An air cylinder that carries a robot arm's weight has to swing on a fixed pin. Design the piece that joins its rear end to that pin.

Take the pin's axis as datum. The cylinder's end face stands 25 mm from it; the cylinder is 95 mm square and has four M10 threads on a 72 mm square. The pin is 16 mm across. A bought plain bush, 16 × 18 × 15 mm, runs on it, between two shoulders 16.4 mm apart. Beside the eye the pin thickens to 30 mm, and the cylinder overlaps that thick part as it swings.

The cylinder only pushes, with up to 3.5 kN at 7 bar. It swings slowly all day in a covered, dry housing. Each robot has two; we build 60 robots a year.

With 25 mm from pin to cylinder and a 15 mm radius of thick pin in between, only 10 mm is left for a mounting plate. I make it 8 mm thick, so its back clears the pin by 2 mm. It is 92 mm square, inside the cylinder's outline, with four 11 mm holes on the 72 mm square.

The eye is a block 32 mm wide and 16 mm thick, which leaves 0.4 mm between the shoulders. Its 18 mm bore takes the bush. At 3.5 kN the bush sees 3,500 / (16 × 15) = 15 MPa. Since the cylinder pushes, the load goes through the solid metal between bore and plate, and 5 mm behind the bore is enough.

Plate and eye are milled in one piece from 6061 aluminium bar. A welded foot would need truing afterwards, because the bore must lie square to the cylinder.

CAD program (CadQuery, mm):

```python
"""Balancer foot. Its eye is the origin, and the cylinder stands on its +x face."""

import cadquery as cq


def corners(x, y):
    return [(x, y), (-x, y), (-x, -y), (x, -y)]


CLEAR = {3: 3.4, 4: 4.5, 5: 5.5, 6: 6.6, 8: 9, 10: 11, 12: 13.5, 16: 17.5}
BALANCER_EYE = 16
BALANCER_SCREWS = corners(36, 36)
BALANCER_FOOT = (92, 8, 25)
EYE_R = 14
EYE_BUSH = (16, 18, 15)


square, t, height = BALANCER_FOOT
plate = (
    cq.Workplane("YZ", origin=(height, 0, 0))
    .rect(square, square)
    .extrude(-t)
    .edges("|X")
    .fillet(10)
    .faces(">X")
    .workplane(origin=(height, 0, 0))
    .pushPoints(BALANCER_SCREWS)
    .hole(CLEAR[10])
)
eye = cq.Workplane("XY", origin=(-EYE_R, 0, 0)).box(
    height + EYE_R, 2 * EYE_R + 4, BALANCER_EYE, centered=(False, True, True)
)
bore = cq.Workplane("XY").circle(EYE_BUSH[1] / 2).extrude(BALANCER_EYE, both=True)

result = plate.union(eye).cut(bore)
```
